- Carries one phase, 200 A in all, from a main breaker to five blades for plug-on branch breakers.
- Datum: x from the panel's middle, y up from the floor, z from the plastic deck it lies on.
- Blades: centred on x 0 at y 203.0, 279.2, 355.4, 431.6 and 507.8; 23 wide, 2.5 thick, tips at z 34. The lower four need a notch 4 wide and 8 deep.
- Plastic bosses 6.2 x 14.2 come through at x -34, level with each blade, and are staked over.
- The supply strap is screwed on at x -38.1, y 558, with an M6 press-in nut (8.75 hole).
- Room: x -60 to -18.9 for the run, up to y 568. Between x -16 and 12.2, where a wall stands beside the blades, cross walls leave 5.4 below and 19.3 above each blade's centre. Round screw bosses on these walls, at x -7 and 7, leave only 3.25 below and 17.15 above.
- Pushing a breaker on presses its blade toward the deck; pulling it off lifts the blade.
- 6,000 a year.

One piece of copper avoids five joints that could heat up. The run is 32 x 2.5 mm, or 80 mm2: 2.5 A/mm2 at 200 A. Beside a boss window 6.6 mm wide it keeps 63.5 mm2, which is 3.15 A/mm2 even if the whole current passes there.

From the run, five fingers reach across to the middle, and each blade is bent up from its finger's lower edge. A finger's upper edge lies 16.5 mm above the blade's centre, and slopes up to 21 beside the run, clear of the walls. The walls allow 19.3, but the screw bosses only 17.15: an edge at 17 would leave a gap of 0.15 mm, less than the bar's 0.2 mm play on its staked bosses, so a finger could catch on a screw boss and not lie flat. At 16.5 the gap is 0.65 mm.

A breaker pushed onto its blade presses the finger onto the deck, which backs it; one pulled off tries to bend the finger up where it leaves the run. A slanting bead, 1.2 mm high, stiffens that root. The blades' corners are rounded to lead the breaker's jaws on.

A progressive die pierces, beads, notches and bends the bar, so all blades keep their pitch. Tin plating protects the contact faces.

CAD program (FreeCAD, mm):

```python
"""Bus A."""

import math
import FreeCAD as App
import Part
from FreeCAD import Vector

SPACE, POLE = 25.4, 38.1  # one-inch plug-on breakers
MODULE, MODULES = 3 * SPACE, 5
MODULE_ZS = [177.6 + k * MODULE for k in range(MODULES)]
DECK_H = 9
BAR_PLAY = 0.2
BOSS_X = 34
BOSS_W = 8
BOSS_L = 16
BOSS_BRIM = 0.9
BUS_T, BUS_R, BUS_X0, BUS_X1 = 2.5, 2.5, 19.5, 51.5
BUS_A_END = 190.5
BUS_TOP = 567
BEAD_X, BEAD_Y, BEAD_L, BEAD_W, BEAD_H, CLINCH_HOLE = 16, 12, 9.5, 3.5, 1.2, 8.75
STAB_W = 23
STAB_H = 43
STAB_TIP = 10
STAB_NOTCH = 4
STAB_NOTCH_L = 8
TWIN_MODULES = 4
FINGER_A = [(-STAB_W / 2, 16.5, 1.5), (12, 16.5), (BUS_X0 + 1, 21)]  # a finger's upper edge, from its stab toward its bar; it clears the screw bosses by 0.65
STRAP_SCREW_Z = 558


def outline(points):
    """A flat face through (x, y) or (x, y, corner radius)."""
    corners = [Vector(p[0], p[1], 0) for p in points]
    pieces = []
    for i, corner in enumerate(corners):
        radius = points[i][2] if len(points[i]) > 2 else 0
        if not radius:
            pieces.append((corner, None, corner))
            continue
        a = (corners[i - 1] - corner).normalize()
        b = (corners[(i + 1) % len(corners)] - corner).normalize()
        half = a.getAngle(b) / 2
        reach = radius / math.tan(half)
        middle = corner + (a + b).normalize() * (radius / math.sin(half) - radius)
        pieces.append((corner + a * reach, middle, corner + b * reach))
    edges = []
    for i, (start, middle, stop) in enumerate(pieces):
        edges.append(Part.LineSegment(pieces[i - 1][2], start).toShape())
        if middle is not None:
            edges.append(Part.Arc(start, middle, stop).toShape())
    return Part.Face(Part.Wire(edges))


def both_sides(half):
    """The corners of an outline that is symmetric about x = 0, from those of its right half."""
    return [*half, *((-p[0], *p[1:]) for p in reversed(half))]


def along_x(face, x0, x1):
    """Extrudes a face drawn in (y, z)."""
    face.Placement = App.Placement(Vector(x0, 0, 0), App.Rotation(Vector(1, 1, 1), 120))
    return face.extrude(Vector(x1 - x0, 0, 0))


def along_y(face, y0, y1):
    """Extrudes a face drawn in (x, z)."""
    face.Placement = App.Placement(Vector(0, y0, 0), App.Rotation(Vector(1, 0, 0), 90))
    return face.extrude(Vector(0, y1 - y0, 0))


def along_z(face, z0, z1):
    """Extrudes a face drawn in (x, y)."""
    return face.translated(Vector(0, 0, z0)).extrude(Vector(0, 0, z1 - z0))


def block(x0, x1, y0, y1, z0, z1, r):
    return along_z(outline([(x0, y0, r), (x1, y0, r), (x1, y1, r), (x0, y1, r)]), z0, z1)


def bead(place, angle, length, width, h):
    """An emboss with round ends and 45 degree sides, its length turned by angle from y."""
    top_r = width / 2
    foot_r = top_r + h
    reach = (length - width) / 2
    section = Part.makePolygon([
        Vector(-foot_r, -reach, 0),
        Vector(foot_r, -reach, 0),
        Vector(top_r, -reach, h),
        Vector(-top_r, -reach, h),
        Vector(-foot_r, -reach, 0),
    ])
    middle = Part.Face(section).extrude(Vector(0, 2 * reach, 0))
    round_end = Part.makeCone(foot_r, top_r, h, Vector(0, 0, 0), Vector(0, 0, 1), 180)
    far = round_end.translated(Vector(0, reach, 0))
    near = far.rotated(Vector(0, 0, 0), Vector(0, 0, 1), 180)
    shape = middle.multiFuse([far, near]).removeSplitter()
    return shape.rotated(Vector(0, 0, 0), Vector(0, 0, 1), angle).translated(place)


def stab(y, height, notched):
    """A blade for plug-on breakers at y, bent up from the metal above it. Twin breakers need the notch."""
    half = STAB_W / 2
    foot_y = y + BUS_T + BUS_R + 1
    bend = along_x(outline([
        (foot_y, 0),
        (foot_y, BUS_T),
        (y + BUS_T / 2, BUS_T, BUS_R),
        (y + BUS_T / 2, height - STAB_TIP),
        (y - BUS_T / 2, height - STAB_TIP),
        (y - BUS_T / 2, 0, BUS_R + BUS_T),
    ]), -half, half)
    notch = [(STAB_NOTCH / 2, height, 1), (STAB_NOTCH / 2, height - STAB_NOTCH_L, 1.5)] if notched else []
    tip = along_y(outline(both_sides([(half, height - STAB_TIP), (half, height, 3), *notch])), y - BUS_T / 2, y + BUS_T / 2)
    return [bend, tip]


def bus_beads(side):
    """Where slanting beads stiffen the fingers' roots."""
    return [Vector(side * BEAD_X, middle - side * SPACE + BEAD_Y, 0) for middle in MODULE_ZS]


side = -1
end = BUS_A_END
finger = FINGER_A

root, half_w, half_l = BUS_T / 2 + BUS_R + 1, BOSS_W / 2 - BOSS_BRIM + BAR_PLAY, BOSS_L / 2 - BOSS_BRIM + BAR_PLAY
bar = block(side * BUS_X1, side * BUS_X0, end, BUS_TOP, 0, BUS_T, 1.5)
metal, openings = [], []
for k, middle in enumerate(MODULE_ZS):
    y = middle - side * SPACE
    metal.append(along_z(outline([(side * x, y + dy, *r) for x, dy, *r in [(BUS_X0 + 1, root), (-STAB_W / 2, root), *finger]]), 0, BUS_T))
    metal += stab(y, STAB_H - DECK_H, k < TWIN_MODULES)
    openings.append(block(side * BOSS_X - half_w, side * BOSS_X + half_w, y - half_l, y + half_l, 0, BUS_T, 1.3))
for place in bus_beads(side):
    emboss = bead(place, -side * 45, BEAD_L, BEAD_W, BEAD_H)
    metal.append(emboss.translated(Vector(0, 0, BUS_T)))
    openings.append(emboss)
openings.append(Part.makeCylinder(CLINCH_HOLE / 2, BUS_T, Vector(side * POLE, STRAP_SCREW_Z, 0)))

bus = bar.multiFuse(metal).removeSplitter()
result = bus.cut(openings).removeSplitter()
Part.show(result)
```
